- Job: closes the outer side of a chain drive at its front sprocket. The user removes it in the field to replace a shear pin in the sprocket's hub.
- Datum: sprocket axis and chain centre plane; (forward, up) in mm.
- The chain sweeps 50 mm radius and leaves to the rear. Shaft and hub stand 14 mm outboard of the chain plane.
- Two posts with M8 threads at (13.5, −68.6) and (51.5, −68.6). Their faces are 42 mm outboard.
- A back wall stands 13 mm inboard and reaches 75 mm forward and 63 mm up.
- A floor sheet lies below, rising from −99 at the rear to −82 at the front.
- The next guard ends 131.5 mm behind the axis.
- The frame rail's outer face is 9 mm inboard, from −82 to −42 mm up.
- A wheel leg swings 56 mm outboard; as drawn, its top is at (−81, −16). A rack tube crosses 132 mm above the axis, and a loose scoop plate lies on it.
- Must need a tool to open. Mud, washing down and knocks from boots.
- 300 a year.

One bent sheet can close what its neighbours leave open: the outside, the top and the front. The floor and the back wall are already there, and the chain needs the rear open. So the guard is a plate about 200 mm long and up to 158 mm high, with two folded rims.

The rims are 52 mm deep and end about 5 mm short of the back wall; lower down, the front one ends 1 mm short of the frame rail, so it can't be deeper. That covers the chain's full width and still lets the guard lift away. The leg bars the way straight out. To pass over it, the guard's lower edge would have to rise from −95 to −16, which is 79 mm, and the rack tube leaves only 69. So the scoop plate comes off the rack first. Then the guard is lifted to the tube, drawn out 3 mm to pass the next guard's face, and tipped up 7° at its rear; so it clears the leg by 2 mm. The top rim's inner face passes 61 mm above the axis, over 11 mm clear of the chain.

DC01 sheet of 2 mm bends cleanly, and the two rims stiffen it against knocks. It is painted after bending.

The lower edge slopes with the floor. The rear edge stops 2 mm from the next guard, so either comes off alone.

Two 8.5 mm holes take the screws. Undoing those two frees the shear pin.

The model, in OpenSCAD:

```openscad
// Take-off guard. It lifts off for the shear pin.
//
// X forward and Y up, from the machine's origin: the sprocket's axis is at (1491.5, 601.6).
// Z runs inboard from the guard's outer face: the chain's centre plane is at 44.

$fn = 96;

eps = 0.01;
TAKE_OFF_POSTS = [for (x = [1505, 1543]) [x, 533]];
GUARD_T = 2;
GUARD_RIM = 52;
CHAIN_FLOOR = [[646, 516], [984, 438], [1085, 415], [1190, 415], [1268, 433], [1360, 455]];
CHAIN_ROOF = 660;
TAKE_OFF_FRONT = 1562;

rear = CHAIN_FLOOR[5][0] + 2;
corners = [[rear, 502], [TAKE_OFF_FRONT, 522], [TAKE_OFF_FRONT, CHAIN_ROOF], [rear, CHAIN_ROOF]];

function arc(c, r, from, to, n = $fn / 4) =
    [for (i = [0 : n]) let (a = from + (to - from) * i / n) c + r * [cos(a), sin(a)]];

// A polygon, each corner rounded by r.
module outline(corners, r) {
    offset(r = r) offset(delta = -r) polygon(corners);
}

// The section of a rim: a sheet t thick, bent up at the inner radius t.
module folded(deep, t) {
    bend = [t / 2, 2 * t];
    polygon(concat(
        [[-1, 0]],
        arc(bend, 2 * t, -90, 0),
        [[2.5 * t, deep], [1.5 * t, deep]],
        arc(bend, t, 0, -90),
        [[-1, t]]
    ));
}

// The rim that is folded up on the edge from a to b.
module rim(a, b, deep) {
    way = (b - a) / norm(b - a);
    translate(b - way * 1.5)
        rotate(atan2(way.y, way.x) - 90)
            rotate([90, 0, 0])
                linear_extrude(norm(b - a) - 3)
                    folded(deep, GUARD_T);
}

difference() {
    union() {
        linear_extrude(GUARD_T) outline(corners, r = 1);
        for (k = [1, 2])
            rim(corners[k], corners[k + 1], GUARD_RIM);
    }
    for (p = TAKE_OFF_POSTS)
        translate([p.x, p.y, -eps])
            cylinder(d = 8.5, h = GUARD_T + 2 * eps);
}
```
